At the end of each drone arm, this housing holds motor and speed controller. Datum: motor axis and tube axis; x outward, z up.

- Arm tube: 30 mm, ending at x = -49, with a 3.1 mm key hole below at x = -62.
- Upper clamp half: M3 screws at x = -93.5 and -76.5, y = ±20.5.
- Leads enter past the tube's end through a sleeve for an 18 mm hole, centred at z = 0.75.
- Controller: 66 mm across, from z = -8.5 to 7, M3 threads below at (26, 0) and (-15, ±20). It must be cooled; the rotor's air flows down past it.
- Motor carrier: bears at z = 10, centred by its 91.9 mm spigot. Its flange starts at z = 11.5. M4 threads on a 39.5 mm radius at 45°.
- Thrust 123 N, torque 5.2 N m.
- 200 a year; every gram counts.

The housing must lead heat away and hold tube and motor square to each other, so it is milled in one piece from 6061-T6 and anodised.

A tub of 95 mm takes the controller on a 2.5 mm floor. Six fins, 5 mm deep, stand under it in the rotor's air. Their 10 mm pitch leaves 8 mm gaps, which take the heads of the controller's screws.

The tub's wall is only 1.5 mm, since four bosses carry the motor. They end at z = 10. The rim round them rises to 11.3, so it centres the carrier but stays 0.2 mm clear of its flange. Long M4 screws pass up through the bosses.

A half-round cradle, 49 mm long, holds the tube. It stops 0.5 mm below the tube's axis so that the clamp can close. An M3 key screw from below fixes the tube's angle. The 18 mm hole for the leads opens straight from the cradle into the tub.

The part in FreeCAD (millimetres):

```python
"""Pod base."""

import math

import FreeCAD as App
import Part
from FreeCAD import Vector

M3_CLEAR = 3.2
M4_CLEAR = 4.3
LEAD_IN = 0.5
ARM_L = 477
TUBE_START = 23
TUBE_L = 405
CLAMP_BORE = 30.05
BARREL_D = 35
BLEND = 3.5
KEY_FLAT = 17
SPOT_D = 8
TUB_D, TUB_BORE = 95, 92
FIN_Z, TUB_Z, TUB_FLOOR, BOSS_TOP, FLANGE_Z = -16, -11, -8.5, 10, 11.5
RIM_RELIEF = 0.2  # the carrier bears only on the four bosses that its screws pass; the tub's rim centres it
TUB_TOP = FLANGE_Z - RIM_RELIEF
FINS, FIN_T, FIN_PITCH, FIN_R = 6, 2, 10, 33
POD_SCREW_R, POD_BOSS_R = 39.5, 4.5
CRADLE_X = (-98, TUBE_START + TUBE_L - ARM_L)
CLAMP_GAP, CLAMP_W, CLAMP_EAR_L, CLAMP_NOTCH = 1, 49, 26, 5
POD_BLEND = 5.5
CLAMP_EAR_LOW = -9
CLAMP_SCREWS_X, CLAMP_SCREW_Y = (-93.5, -76.5), 20.5
POD_KEY_X = -62  # a screw from below clocks the pod on the tube and keeps it there
POD_WAY_D = 18
POD_WAY_Z = 0.75
ESC_SCREWS = [(26, 0), (-15, 20), (-15, -20)]
X = Vector(1, 0, 0)
Z = Vector(0, 0, 1)


def bore(starts, way, d, depth, lead_in=0):
    """Holes that run from each start along way, with a chamfer at the mouth."""
    holes = [Part.makeCylinder(d / 2, depth, Vector(*start), way) for start in starts]
    if lead_in:
        holes += [Part.makeCone(d / 2 + lead_in, d / 2, lead_in, Vector(*start), way) for start in starts]
    return holes


def both(half):
    return (-half, half)


def at_z(points, z):
    return [(x, y, z) for x, y in points]


def on_circle(r, count, start=45):
    return [(r * math.cos(math.radians(a)), r * math.sin(math.radians(a))) for a in (start + 360 / count * k for k in range(count))]


CLAMP_SCREWS = [(x, y) for x in CLAMP_SCREWS_X for y in both(CLAMP_SCREW_Y)]
POD_SCREWS = on_circle(POD_SCREW_R, 4)


def clamp_half(low, high):
    """Half of the tube clamp. The two heights bound only its lugs, two on each side; all of it stops half the gap short of the tube's axis."""
    start, end = CRADLE_X
    length = end - start
    r, way = BARREL_D / 2, math.copysign(1, low + high)

    half = Part.makeCylinder(r, length, Vector(start, 0, 0), X)
    half = half.fuse(Part.makeBox(length, CLAMP_W + 2, high - low, Vector(start, -CLAMP_W / 2 - 1, low)))
    side_z = way * (CLAMP_GAP / 2 + r) - r
    half = half.common(Part.makeBox(length + 2, 2 * CLAMP_W, 2 * r, Vector(start - 1, -CLAMP_W, side_z))).removeSplitter()
    edges = [e for e in half.Edges
             if abs(math.hypot(e.CenterOfMass.y, e.CenterOfMass.z) - r) < 0.01
             and abs(e.CenterOfMass.y) > 1 and abs(e.CenterOfMass.z) > 1]
    half = half.makeFillet(POD_BLEND, edges)
    half = half.cut(Part.makeCylinder(CLAMP_BORE / 2, length + 2, Vector(start - 1, 0, 0), X))

    # outline seen from above
    bottom, height = -r - 1, 2 * r + 2
    side = [(start, CLAMP_W / 2), (start + CLAMP_EAR_L, CLAMP_W / 2), (start + CLAMP_EAR_L + 4, r + 0.5), (end + 1, r + 0.5)]
    points = [Vector(x, -y, bottom) for x, y in side] + [Vector(x, y, bottom) for x, y in side[::-1]]
    plan = Part.Face(Part.makePolygon(points + points[:1])).extrude(Z * height)
    for (x, y), radius in zip(side, (4, 4, POD_BLEND)):
        edges = [e for e in plan.Edges if math.hypot(e.CenterOfMass.x - x, abs(e.CenterOfMass.y) - y) < 0.01]
        plan = plan.makeFillet(radius, edges)
    notches = [(start + CLAMP_EAR_L / 2, y) for y in both(CLAMP_W / 2 - CLAMP_NOTCH + POD_BLEND)]
    plan = plan.cut(bore(at_z(notches, bottom), Z, 2 * POD_BLEND, height))
    return half.common(plan)


neck, r = CRADLE_X[1], BARREL_D / 2

# tub with its neck, the corners between them rounded
tub_r, neck_y = TUB_D / 2, r + 0.5
blend_y = neck_y + POD_BLEND
blend_x = -math.sqrt((tub_r + POD_BLEND) ** 2 - blend_y ** 2)
on_tub = tub_r / (tub_r + POD_BLEND)
middle = (math.atan2(-blend_y, -blend_x) - math.pi / 2) / 2
mid_x, mid_y = blend_x + POD_BLEND * math.cos(middle), blend_y + POD_BLEND * math.sin(middle)
neck_low, neck_high = Vector(blend_x, -neck_y, TUB_Z), Vector(blend_x, neck_y, TUB_Z)
tub_low = Vector(blend_x * on_tub, -blend_y * on_tub, TUB_Z)
tub_high = Vector(blend_x * on_tub, blend_y * on_tub, TUB_Z)
end_low, end_high = Vector(neck, -neck_y, TUB_Z), Vector(neck, neck_y, TUB_Z)
outline = Part.Wire([
    Part.LineSegment(end_low, neck_low).toShape(),
    Part.Arc(neck_low, Vector(mid_x, -mid_y, TUB_Z), tub_low).toShape(),
    Part.Arc(tub_low, Vector(tub_r, 0, TUB_Z), tub_high).toShape(),
    Part.Arc(tub_high, Vector(mid_x, mid_y, TUB_Z), neck_high).toShape(),
    Part.LineSegment(neck_high, end_high).toShape(),
    Part.LineSegment(end_high, end_low).toShape(),
])
tub = Part.Face(outline).extrude(Z * (TUB_TOP - TUB_Z))

# fins
fin_disc = Part.makeCylinder(FIN_R, TUB_Z - FIN_Z, Vector(0, 0, FIN_Z))
fins = []
for k in range(FINS):
    y = (k - (FINS - 1) / 2) * FIN_PITCH
    fin = Part.makeBox(2 * FIN_R, FIN_T, TUB_Z - FIN_Z, Vector(-FIN_R, y - FIN_T / 2, FIN_Z))
    fins.append(fin.common(fin_disc))

base = tub.fuse([clamp_half(CLAMP_EAR_LOW, 0)] + fins).removeSplitter()

# room inside the tub, around the four screw bosses; its seam lies in a boss
room = Part.makeCylinder(TUB_BORE / 2, BOSS_TOP - TUB_FLOOR, Vector(0, 0, TUB_FLOOR)).rotated(Vector(0, 0, 0), Z, 45)
inner, outer = POD_SCREW_R, POD_SCREW_R + 20
arc = Part.Arc(Vector(inner, POD_BOSS_R, TUB_FLOOR), Vector(inner - POD_BOSS_R, 0, TUB_FLOOR), Vector(inner, -POD_BOSS_R, TUB_FLOOR))
sides = Part.makePolygon([
    Vector(inner, -POD_BOSS_R, TUB_FLOOR),
    Vector(outer, -POD_BOSS_R, TUB_FLOOR),
    Vector(outer, POD_BOSS_R, TUB_FLOOR),
    Vector(inner, POD_BOSS_R, TUB_FLOOR),
])
boss = Part.Face(Part.Wire([arc.toShape()] + sides.Edges)).extrude(Z * (BOSS_TOP - TUB_FLOOR))
room = room.cut([boss.rotated(Vector(0, 0, 0), Z, a) for a in (45, 135, 225, 315)])
corners = [e for e in room.Edges if abs(math.hypot(e.CenterOfMass.x, e.CenterOfMass.y) - TUB_BORE / 2) < 0.01]
room = room.makeFillet(BLEND, corners)

base = base.cut(room)
base = base.cut(bore([(0, 0, BOSS_TOP)], Z, TUB_BORE, TUB_TOP - BOSS_TOP))
base = base.cut(bore([(neck, 0, POD_WAY_Z)], X, POD_WAY_D, 10, LEAD_IN))
base = base.cut(bore(at_z(POD_SCREWS, TUB_Z), Z, M4_CLEAR, BOSS_TOP - TUB_Z))
base = base.cut(bore(at_z(ESC_SCREWS, TUB_Z), Z, M3_CLEAR, TUB_FLOOR - TUB_Z))
base = base.cut(bore(at_z(CLAMP_SCREWS + [(POD_KEY_X, 0)], 0), -Z, 3, r + 1))
base = base.cut(bore([(POD_KEY_X, 0, -KEY_FLAT)], -Z, SPOT_D, 1))

result = base
Part.show(result)
```
